A plate carrier slides along a round bar above the deck of a laboratory washer. Three of these parts hold the bar, and they support the deck on the way up. Heights are from the chassis floor.

- Floor: 1.5 mm sheet with a 3.4 mm hole, M3 screw from below, 4.5 mm of it above the floor.
- Deck: plastic, underside at 63.5 mm, hole 6.5 mm, with a collar up to 68 mm.
- Bar: 8 mm, axis at 75.5 mm, cross-drilled for an M2.5 screw from above that reaches 5.5 mm below the bar.
- Two of the three also stop the carrier's driver. It strikes between 68.5 and 71.5 mm with up to 29 N, and its face must stop 3 mm from the post's axis.
- A hand may press the deck down with 100 N.
- Buffer spills and ethanol.
- 3,000 a year.

The post is a plain turned pin in two diameters, from 8 mm bar. Stainless 303 machines freely and needs no coating against spilt buffer.

The 8 mm shank rises 63.5 mm and ends in a shoulder, which carries the deck. Above it a 6 mm neck passes the 6.5 mm hole and ends at 71.5 mm, directly under the bar. The neck's 3 mm radius is also what sets the driver's stopping place.

If neither deck nor bar helped, a 29 N blow 70 mm up would bend the foot with 2 N m, about 41 MPa. The steel stands several times that.

An M3 thread 6 mm deep in the foot takes the floor screw, and an M2.5 thread 6.5 mm deep in the top takes the bar's screw. Both ends are chamfered 0.3 mm. All three posts are the same, so one lathe program serves them.

The part in CadQuery (millimetres):

```python
"""Bar post. Its shoulder carries the deck."""

import cadquery as cq

THIN = 1.5
DECK_Z = 76
WALL = 3
FOOT_H = 8
FLOOR_Z = FOOT_H + THIN
BAR_Z = 85
BAR_D = 8
NECK_D = 6
POST_D, POST_SHOULDER, POST_TOP = 8, DECK_Z - WALL - FLOOR_Z, BAR_Z - BAR_D / 2 - FLOOR_Z


def turned(*points):
    """A solid of revolution from (diameter, z) points."""
    return (
        cq.Workplane("XZ")
        .polyline([(d / 2, z) for d, z in points])
        .close()
        .revolve(360, (0, 0, 0), (0, 1, 0))
    )


result = turned(
    (0, 6), (3, 6), (3, 0), (POST_D - 0.6, 0), (POST_D, 0.3), (POST_D, POST_SHOULDER),
    (NECK_D, POST_SHOULDER), (NECK_D, POST_TOP - 0.3), (NECK_D - 0.6, POST_TOP),
    (2.5, POST_TOP), (2.5, POST_TOP - 6.5), (0, POST_TOP - 6.5),
)
```
